The coupling between a vacuum pump and its motor runs in a closed space beside the hot pump housing. This part turns with it, draws air from the pump's side and throws it out through vents on both sides.
- It sits on the motor's coupling hub: steel, 40 mm across, 25 mm long. Distances are from the hub's motor end.
- There the 19 mm motor shaft comes out, with a 6 mm key whose top is 12 mm from the axis.
- An M5 set screw above the key, at 10 mm, stands 4 mm out of the hub and must be reached with a key.
- Screw heads on a 100 mm circle come within 2.3 mm behind the hub's end.
- Ahead of it, a handle comes within 59 mm of the axis.
- 1,450 rpm, day and night, in air up to about 70 °C.
- Make 4,000 a year.

The handle limits the radius to 59 mm, so the fan is 112 mm across and clears it by 3 mm. Its 2.2 mm disc lies level with the hub's end, ahead of the screw heads. Ten straight radial blades, 24 mm long and 2 mm thick, face the pump. They pull straight out of the mould.

PA6-GF30 is light and stands the heat. The bore is moulded 0.7 mm small and then machined to 39.91 mm, because moulding alone would not hold the 0.09 mm press on the 40 mm hub.

Nylon creeps, and grows more than steel when warm, so the press is not trusted with the drive. A floor behind the disc stops on the hub's end, and its keyed hole fits over the motor's shaft and key. This also lines up a 6 mm hole in the sleeve with the set screw. The screw's end stands in that hole, so the fan cannot wander along the hub.

CAD program (CadQuery, mm):

```python
"""Coupling fan."""

import cadquery as cq

DRAFT = 1
MOTOR_SHAFT_D = 19
MOTOR_KEY = 6
MOTOR_KEY_TOP = 12
COUPLING_D = 40
SET_SCREW_Z = 10
FAN_D, FAN_L, FAN_BORE = 112, 15, COUPLING_D - 0.09  # pressed on the motor hub, and driven by the motor's key
PLATE = 2.2
BLADES = 10


def fan_moulding():
    hub = cq.Workplane("XY").circle((COUPLING_D + 6.3) / 2).extrude(FAN_L, taper=DRAFT)
    body = cq.Workplane("XY").circle(FAN_D / 2).extrude(PLATE).union(hub)

    outline = cq.Sketch().rect(24, 2).vertices().fillet(0.8)
    blade = (
        cq.Workplane("XY", origin=(FAN_D / 2 - 12.5, 0, 1))
        .placeSketch(outline)
        .extrude(FAN_L - 1, taper=DRAFT)
    )
    for i in range(BLADES):
        body = body.union(blade.rotate((0, 0, 0), (0, 0, 1), i * 360 / BLADES))

    body = body.cut(cq.Workplane("XY").circle(FAN_BORE / 2).extrude(FAN_L))

    # the keyed floor stops on the hub and lines the two screw holes up
    floor = (
        cq.Workplane("XY")
        .workplane(invert=True)
        .circle((COUPLING_D + 4) / 2)
        .extrude(PLATE, taper=2)
    )
    shaft = cq.Workplane("XY").circle(MOTOR_SHAFT_D / 2 + 0.2).extrude(-PLATE)
    key = (
        cq.Workplane("XY")
        .center(0, (MOTOR_KEY_TOP + 0.4) / 2)
        .rect(MOTOR_KEY + 0.2, MOTOR_KEY_TOP + 0.4)
        .extrude(-PLATE)
    )
    return body.union(floor.cut(shaft.union(key)))


screw_hole = (
    cq.Workplane("XZ", origin=(0, COUPLING_D / 2 + 3.2, SET_SCREW_Z))
    .circle(6 / 2)
    .extrude(5)
)

result = fan_moulding().cut(screw_hole)
```
